- One of two gripper fingers on a teaching robot. A motor turns this one, and it must turn its partner equally the other way.
- Datum: own pivot, x along the closed finger, y toward the gripper's middle at y = 12. The partner's pivot is at y = 24.
- Pivot: 6 mm sleeve in a fork 8.6 mm high.
- Drive: a steel gear sector, 3 mm thick, lies on one face round the pivot. It reaches 18.7 mm out, 70 degrees wide, centred 105 degrees from x toward the middle, on a hub of 8.8 mm radius. Two 2.5 mm pins at radius 6 mm, at 105 and 285 degrees, join it to the finger.
- Torque 0.81 N m, 1.1 N m at most; half goes on to the partner.
- Grip point about x = 84 to 88, with a rubber pad 1.5 mm thick. Objects up to 70 mm.
- Opens 30 degrees, where it must stop against a fixed wall at x = -15.
- Dry rooms; 150 a year.

The outline does nearly all the work here, so the finger is laser cut from 8 mm acetal, which also runs well on the sleeve and, at this low speed and load, tooth on tooth.

Teeth of module 2 at the root, on a 24 mm pitch circle, mesh with the partner. A 3 mm step, milled after the laser cutting, takes the steel sector and leaves the teeth 5 mm thick. They carry 0.55 / 0.012 = 46 N, about 19 MPa at the root. The pins bring in 1.1 / (2 x 0.006) = 92 N each, or 7 MPa on the acetal.

The finger is 94 mm long, with a tip of 14 x 8 mm for the pad. Behind the pad the edge is cut back 3 mm, so that the rubber touches first even when the finger stands at an angle. Further back the jaw is hollowed, to let a larger object hang in it.

A heel behind the pivot meets the wall at 30 degrees, so no separate stop is needed. A window lightens the wide part. The bore is 6.25 mm, for free turning.

CAD program (CadQuery, mm):

```python
"""Driven finger. It lies turned over in the gripper, so the step for the drive sector is on its underside."""

from math import acos, cos, degrees, pi, radians, sin, tan
import cadquery as cq

FINGER_OPENING = 30
PAD_FACE = 45
BRACKET_T = 3
PIVOT_X = 63
FINGER_T = 8
SECTOR_MODULE, SECTOR_TEETH, SECTOR_BACKLASH = 2, 12, 0.25
PIVOT_Y = SECTOR_MODULE * SECTOR_TEETH / 2
FINGER_L, TIP_L, TIP_W, TIP_PAD_L, TIP_PAD_T, TIP_RELIEF = 94, 14, 8, 10, 1.5, 3
WING_BACK, WING_FRONT, WING_Y, JAW_START, JAW_Y = 12, 27, 42, 38, 17
HEEL_FROM, HEEL_TO = 7, 12  # where the open finger's heel lies on the fixed wall, outward from its pivot
SLEEVE_D = 6
PIVOT_PLAY = 0.25
GRIP_HUB_D = 9.5
DRIVE_T = 3
DRIVE_TURN = -105
STEP_X, PIN_D, PIN_R = 9, 2.5, 6


def polar(r, angle):
    return (r * cos(radians(angle)), r * sin(radians(angle)))


FINGER_PINS = [polar(PIN_R, side - DRIVE_TURN) for side in (0, 180)]


def tooth_flank(module, teeth, shift, backlash, addendum=1):
    """(radius, half angle) at the root, and at the foot, middle and tip of the involute."""
    pitch = module * teeth / 2
    base, root, tip = pitch * cos(radians(20)), pitch + module * (shift - 1.25), pitch + module * (shift + addendum)
    involute = lambda r: tan(acos(base / r)) - acos(base / r)
    half = lambda r: degrees((module * (pi / 2 + 2 * shift * tan(radians(20))) - backlash) / (2 * pitch) + involute(pitch) - involute(r))
    foot = max(base, root + 0.3 * module)
    return [(root, half(foot) + degrees(0.12 * module / root) * (foot > base)), *((r, half(r)) for r in (foot, (foot + tip) / 2, tip))]


def gear_outline(module, teeth, shift, backlash, addendum=1):
    """An involute spur gear of 20 degrees, with a tooth on +X."""
    root, *flank = tooth_flank(module, teeth, shift, backlash, addendum)
    step = 360 / teeth
    gear = cq.Workplane("XY").moveTo(*polar(root[0], -root[1]))
    for k in range(teeth):
        up, down = [polar(r, k * step - a) for r, a in (root, *flank)], [polar(r, k * step + a) for r, a in (root, *flank)]
        gear = (
            gear.lineTo(*up[1])
            .threePointArc(up[2], up[3])
            .threePointArc(polar(flank[-1][0], k * step), down[3])
            .threePointArc(down[2], down[1])
            .lineTo(*down[0])
            .lineTo(*polar(root[0], (k + 1) * step - root[1]))
        )
    return gear.close()


def finger_plate(driven):
    """A finger about its pivot, with the gripper's middle at y = PIVOT_Y. The two differ in pivot hole and by half a tooth."""
    tip_in = PIVOT_Y - TIP_PAD_T - 0.05
    tip_out, tip_start, wing = tip_in - TIP_W, FINGER_L - TIP_L, PIVOT_Y - WING_Y
    hub = tooth_flank(SECTOR_MODULE, SECTOR_TEETH, 0, SECTOR_BACKLASH)[0][0]
    first, last = (60, 150) if driven else (45, 165)
    relief = (tip_start - TIP_RELIEF, tip_in - TIP_RELIEF)  # cut back, so that the pad meets the work first at every opening
    opening = cq.Location((0, 0, 0), (0, 0, 1), FINGER_OPENING)
    heel = [(opening * cq.Location((PAD_FACE + BRACKET_T - PIVOT_X, -out, 0))).toTuple()[0][:2] for out in (HEEL_FROM, HEEL_TO)]  # it stops the open finger on the fixed wall

    wedge = (
        cq.Workplane("XY")
        .polyline([(0, 0), *[polar(3 * PIVOT_Y, a) for a in (first, (first + last) / 2, last)]])
        .close()
        .extrude(FINGER_T)
    )
    sector = (
        gear_outline(SECTOR_MODULE, SECTOR_TEETH, 0, SECTOR_BACKLASH, 0.85)
        .extrude(FINGER_T)
        .rotate((0, 0, 0), (0, 0, 1), 180 / SECTOR_TEETH if driven else 0)
        .intersect(wedge)
    )

    outline = (
        cq.Workplane("XY")
        .moveTo(tip_start, tip_out)
        .polyline([(FINGER_L, tip_out), (FINGER_L, tip_in), (FINGER_L - TIP_PAD_L - 2, tip_in), relief], includeCurrent=True)
        .threePointArc(((JAW_START + tip_start) / 2 - 1, PIVOT_Y - JAW_Y), (JAW_START, PIVOT_Y - 4))
        .polyline(
            [(JAW_START - 8, PIVOT_Y - 4), (WING_BACK + 2, 3), (0, 3), (-hub, 0), *heel, (WING_BACK - 3, -hub - 3), (WING_BACK, wing), (WING_FRONT, wing), (tip_start - 10, tip_out - 11)],
            includeCurrent=True,
        )
        .radiusArc((tip_start, tip_out), -20)
        .close()
    )
    face = (
        cq.Sketch()
        .face(outline.val())
        .vertices(cq.selectors.BoxSelector((1, -WING_Y, -1), (FINGER_L + 1, WING_Y, 1)))
        .fillet(1.5)
    )

    window = (
        cq.Workplane("XY")
        .polyline([(WING_BACK + 5, -4), (WING_BACK + 7, wing + 7), (WING_FRONT - 1, wing + 7), (JAW_START + 10, wing + 15), (JAW_START - 7, -1)])
        .close()
        .extrude(FINGER_T)
        .edges("|Z")
        .fillet(2.5)
    )
    bore = cq.Workplane("XY").circle(((SLEEVE_D if driven else GRIP_HUB_D) + PIVOT_PLAY) / 2).extrude(FINGER_T)

    return (
        cq.Workplane("XY")
        .placeSketch(face)
        .extrude(FINGER_T)
        .union(cq.Workplane("XY").circle(hub + 0.2).extrude(FINGER_T))
        .union(sector)
        .cut(window)
        .cut(bore)
    )


step = (
    cq.Workplane("XY")
    .box(WING_Y, 2 * WING_Y, DRIVE_T, centered=(False, True, False))
    .translate((STEP_X - WING_Y, 0, 0))
)
pins = cq.Workplane("XY").pushPoints(FINGER_PINS).circle(PIN_D / 2).extrude(FINGER_T)

result = finger_plate(True).cut(step).cut(pins)
```
